- Heights run rearward from the front face of the front bearing.
- Job: take the rotor's torque to three planets; 3.1 N m at stall, 413 N per mesh, up to 3,120 rpm.
- Planets: 37 teeth, module 0.4, 20°, shift +0.54, root circle 14.23 mm, tips 15.92 mm, on 10.2 mm radius, from 5.25 to 12.75 mm. The ratio needs 12 teeth on the sun.
- Front bearing, 5 x 13 x 4, bonded on. A 5 x 0.6 mm circlip sits in front of it; the shaft must end within 2.5 mm of the bearing.
- The shaft enters from behind, with planets and bearing already in place.
- Rotor hub: a 12-tooth spline, 4.45 mm inside and 5.68 mm outside, from 13.5 to 17.5 mm; then a chip room, 5.8 mm in diameter, to 18.3 mm; then a 4 mm round bore from 18.3 to 21 mm, where a magnet sits.
- Greased gear room, to be closed at the front bearing.
- Quantity: 1,000 a year.

The planets' tips leave only 4.5 mm between them, so a round 5 mm journal could never pass. The tooth gaps therefore run right through the journal, and paste fills them under the bearing once the shaft is home.

The shaft is 16MnCr5, hobbed between centres and case-hardened; journal and pilot are then ground in one holding. A shift of +0.6 keeps 12 teeth free of undercut and thickens their roots. The 4.28 mm core sees about 200 MPa in torsion at stall.

In the hub the same teeth, turned down to 5.6 mm, form the spline. They carry the torque at about 50 MPa, with compound filling the play. Beyond them a 4.015 mm pilot presses into the 4 mm bore and centres the rotor. It is thinner than the tooth roots, so the hob runs out freely. The journal is 4.98 mm, for the bond, with a 4.8 mm circlip groove.

CAD program (FreeCAD, mm):

```python
"""Sun shaft, from its front end rearward: z = 0 lies 1.5 in front of the front bearing's front face.

OVERALL_T and the levels named _AT count from 2.5 in front of that face.
"""

import math
import FreeCAD as App
import Part
from FreeCAD import Vector

OVERALL_T = 25.5
EDGE = 0.2
SMALL_D = 5
SMALL_B = 4
FRONT_SMALL_AT, REAR_SMALL_AT = 2.5, 16
RETAINED_PLAY = 0.02
CLIP_GROOVE_D = 4.8
CLIP_SLOT = 0.7
CLIP_EDGE, SUN_CLEAR = 0.8, 0.3  # shaft beyond the groove; room between the front bearing and the sun's teeth
SUN_TEETH = 12
PIN_R = 10.2
PLANET_TEETH = 37
MODULE = 0.4
PRESSURE_ANGLE = 20
SUN_SHIFT, THINNING, ROOT_PLAY, TOOTH_LEAD = 0.6, 0.015, 0.1, 0.15
ALPHA = math.radians(PRESSURE_ANGLE)


def involute(angle):
    return math.tan(angle) - angle


def mesh_shift(teeth):
    """The shift that sets a pair PIN_R apart; teeth is their sum, or their difference inside a ring."""
    return (involute(math.acos(MODULE * teeth / 2 * math.cos(ALPHA) / PIN_R)) - involute(ALPHA)) * teeth / 2 / math.tan(ALPHA)


PLANET_SHIFT = mesh_shift(SUN_TEETH + PLANET_TEETH) - SUN_SHIFT
SUN_ROOT_D = MODULE * (SUN_TEETH - 2.5 + 2 * SUN_SHIFT)
PLANET_ROOT_D = MODULE * (PLANET_TEETH - 2.5 + 2 * PLANET_SHIFT)
SUN_TIP_D = 2 * (PIN_R - ROOT_PLAY) - PLANET_ROOT_D
SPLINE_D = 5.6
SPLINE_L = 4
CHIP_ROOM_W = 0.8
STUB_D = 4
STUB_PRESS = 0.015
SENSOR_T = 2
SENSOR_PLAY = 0.1
SENSOR_AT = OVERALL_T - SENSOR_T
SUN_AT = FRONT_SMALL_AT - CLIP_SLOT - CLIP_EDGE
SUN_L = SENSOR_AT - SENSOR_PLAY - SUN_AT
CENTRE_D, CENTRE_ANGLE = 2.4, 60
REAR_CENTRE_D = 1.6


def polar(r, angle):
    return Vector(r * math.cos(math.radians(angle)), r * math.sin(math.radians(angle)), 0)


def broken(corners):
    """The points of a closed section (r, z); a third number chamfers that corner."""
    points = []
    for before, here, after in zip(corners[-1:] + corners, corners, corners[1:] + corners[:1]):
        if len(here) == 2:
            points.append(here)
            continue
        for other in (before, after):
            share = here[2] / math.dist(here[:2], other[:2])
            points.append(tuple(here[k] + (other[k] - here[k]) * share for k in (0, 1)))
    return points


def section(corners):
    points = [Vector(r, 0, z) for r, z in broken(corners)]
    return Part.Face(Part.makePolygon(points + points[:1]))


def half_tooth(teeth, shift, thinning, r):
    """Half the angle of an involute tooth at radius r; below the base circle the flank is radial."""
    pitch_r, thick = MODULE * teeth / 2, MODULE * (math.pi / 2 + 2 * shift * math.tan(ALPHA)) - thinning
    return math.degrees(thick / 2 / pitch_r + involute(ALPHA) - involute(math.acos(min(pitch_r * math.cos(ALPHA) / r, 1))))


def toothed(teeth, shift, thinning, root_d, tip_d, first=0):
    """A spur gear's outline, with a tooth at the angle first."""
    root, tip = root_d / 2, tip_d / 2
    foot = max(root, MODULE * teeth / 2 * math.cos(ALPHA))
    flank = [(r, half_tooth(teeth, shift, thinning, r)) for r in (foot, 0.6 * foot + 0.4 * tip, tip)]
    foot_half, tip_half = flank[0][1], flank[2][1]
    tooth = []
    if foot > root:
        tooth.append(Part.LineSegment(polar(root, -foot_half), polar(foot, -foot_half)))
    tooth.append(Part.Arc(*(polar(r, -half) for r, half in flank)))
    tooth.append(Part.Arc(*(polar(tip, side * tip_half) for side in (-1, 0, 1))))
    tooth.append(Part.Arc(*(polar(r, half) for r, half in reversed(flank))))
    if foot > root:
        tooth.append(Part.LineSegment(polar(foot, foot_half), polar(root, foot_half)))
    tooth.append(Part.Arc(*(polar(root, a) for a in (foot_half, 180 / teeth, 360 / teeth - foot_half))))
    edges = [curve.toShape() for curve in tooth]
    return Part.Face(Part.Wire([edge.rotated(Vector(0, 0, 0), Vector(0, 0, 1), first + k * 360 / teeth)
                                for k in range(teeth) for edge in edges]))


FRONT_JOURNAL_D, SUN_STUB_D = SMALL_D - RETAINED_PLAY, STUB_D + STUB_PRESS
SUN_FRONT_Z, SUN_REAR_Z = FRONT_SMALL_AT + SMALL_B + SUN_CLEAR - SUN_AT, REAR_SMALL_AT - SUN_CLEAR - SUN_AT
SUN_STOP_Z = REAR_SMALL_AT + SPLINE_L + CHIP_ROOM_W - SUN_AT  # the teeth's ends, on which the hub stops
GROOVE_Z = CLIP_EDGE + CLIP_SLOT
CENTRE_DEEP, REAR_CENTRE_DEEP = (d / 2 / math.tan(math.radians(CENTRE_ANGLE / 2)) for d in (CENTRE_D, REAR_CENTRE_D))

sun = section([
    (0, CENTRE_DEEP), (CENTRE_D / 2, 0), (FRONT_JOURNAL_D / 2, 0, EDGE), (FRONT_JOURNAL_D / 2, CLIP_EDGE),
    (CLIP_GROOVE_D / 2, CLIP_EDGE), (CLIP_GROOVE_D / 2, GROOVE_Z), (FRONT_JOURNAL_D / 2, GROOVE_Z),
    (FRONT_JOURNAL_D / 2, SUN_FRONT_Z), (SUN_TIP_D / 2, SUN_FRONT_Z, TOOTH_LEAD), (SUN_TIP_D / 2, SUN_REAR_Z),
    (SPLINE_D / 2, SUN_REAR_Z), (SPLINE_D / 2, SUN_STOP_Z, TOOTH_LEAD), (SUN_STUB_D / 2, SUN_STOP_Z), (SUN_STUB_D / 2, SUN_L, EDGE),
    (REAR_CENTRE_D / 2, SUN_L), (0, SUN_L - REAR_CENTRE_DEEP)]).revolve(Vector(0, 0, 0), Vector(0, 0, 1), 360)
teeth = toothed(SUN_TEETH, SUN_SHIFT, THINNING, SUN_ROOT_D, SUN_TIP_D + ROOT_PLAY)
sun = sun.common(teeth.extrude(Vector(0, 0, SUN_L))).removeSplitter()

result = sun
Part.show(result)
```
